Closes one end of a motor drum and carries the gear head of a crank drive with 30 N m peak output. 360 a year, outdoors, rain on the outside.

Datum: the drum's end face, z outward, all round one axis.

- Drum: 90.02 mm bore, straight from z -9 to -2.1, then a chamfer that holds a 90 x 1.5 O-ring; twelve M4 threads on a 103 mm circle.
- Motor windings inside: 80.6 mm across, up to z -3.5.
- Gear ring: 76 mm across, z 2 to 15, with four M3 screws on a 64 mm circle that reach z 22.
- Gear plate, on the ring's motor side: 76 mm across, z -3 to 2, centred in this part by the same seat as the ring; it takes the heads of the four M3 screws.
- Crossed roller bearing: outside 41 mm, z 15 to 23, split outer ring that must be clamped.
- Shaft seal: 40 mm across, z 24 to 31.
- A crank sweeps past at z 32.
- A brake lead leaves inside the drum at z -6, at one angle.

Gear ring, gear plate, bearing, seal and drum must share one axis, so their seats are turned in one piece of 6061-T6, in two chuckings, then anodised.

A sleeve of 89.98 mm enters the drum and centres the head. Its 82 mm bore clears the windings by 0.7 mm all round. An 18 mm notch in its end lets the brake lead out.

The bearing's seat is 0.15 mm shorter than the bearing, so the gear ring clamps the split outer ring when its screws are tightened. At 30 N m each M3 carries 30/(4 x 0.032) = 234 N. Their threads end blind, with 7 mm of metal outside them, so no water follows them in.

A 4 mm flange takes the twelve M4 screws and presses on the O-ring. The outer face stops at z 31, 1 mm short of the crank.

The part in CadQuery (millimetres):

```python
"""Drum cap. z points outward as in the brief, but the drum's end face lies at z 38 here: take 38 off for the brief's z."""

import cadquery as cq

PITCH = {1.6: 0.35, 2: 0.4, 2.5: 0.45, 3: 0.5, 4: 0.7, 5: 0.8, 6: 1, 8: 1.25, 10: 1.5}
CLEARANCE = {1.6: 1.8, 2: 2.4, 2.2: 2.6, 2.5: 2.9, 3: 3.4, 4: 4.5, 5: 5.5, 6: 6.6, 8: 9}
RUN = 0.04
DRUM_HALF = 38
DRUM_D = 100
DRUM_CIRCLE = 103
DRUM_RIBS = (12, 15)
CAP_PILOT = (90, 82, 30)
PLATE_AT = 35
ROLLER_AT = 53
SEAL_AT = 62
CAP_FACE = 69
RING_D = 76
RING_CIRCLE = 64
BRAKE_LEAD = 255
ROLLER_NIP = 0.15
LEAD_NOTCH = 18

# Screws: thread diameter, length
CAP_SCREWS = (4, 12)
RING_SCREWS = (3, 25)

spigot, bore, end = CAP_PILOT[0] - 0.02, *CAP_PILOT[1:]

# Outline of (diameter, z)
profile = [
    (bore, PLATE_AT),
    (bore, end),
    (spigot - 1, end),
    (spigot, end + 0.5),
    (spigot, DRUM_HALF),
    (111, DRUM_HALF),
    (111, DRUM_HALF + 4),
    (94, DRUM_HALF + 4),
    (94, 57),
    (80, CAP_FACE),
    (41, CAP_FACE),
    (40, CAP_FACE - 0.5),
    (40, SEAL_AT),
    (37, SEAL_AT),
    (37, ROLLER_AT + 8),
    (41, ROLLER_AT + 8),
    (41, ROLLER_AT + ROLLER_NIP),
    (RING_D + RUN, ROLLER_AT + ROLLER_NIP),
    (RING_D + RUN, PLATE_AT + 2.5),
]
cap = (
    cq.Workplane("XZ")
    .polyline([(d / 2, z) for d, z in profile])
    .close()
    .revolve(360, (0, 0, 0), (0, 1, 0))
)

# way for the brake's lead
notch = (
    cq.Workplane("XY", origin=(0, 0, end))
    .box(DRUM_D / 2, LEAD_NOTCH, PLATE_AT - end, centered=(False, True, False))
    .rotate((0, 0, 0), (0, 0, 1), BRAKE_LEAD)
)
cap = cap.cut(notch)

# Clearance holes for the cap's screws
d, long = CAP_SCREWS
cap_holes = (
    cq.Workplane("XY", origin=(0, 0, DRUM_HALF + 4))
    .polarArray(DRUM_CIRCLE / 2, DRUM_RIBS[1], 360, DRUM_RIBS[0])
    .circle(CLEARANCE[d] / 2)
    .extrude(-long)
)
cap = cap.cut(cap_holes)

# Threads for the ring's screws, drilled past their tips
d, long = RING_SCREWS
ring_holes = (
    cq.Workplane("XY", origin=(0, 0, PLATE_AT))
    .polarArray(RING_CIRCLE / 2, 45, 360, 4)
    .circle(d / 2)
    .extrude(long + round(3.5 * PITCH[d], 1))
)
cap = cap.cut(ring_holes)

result = cap
```
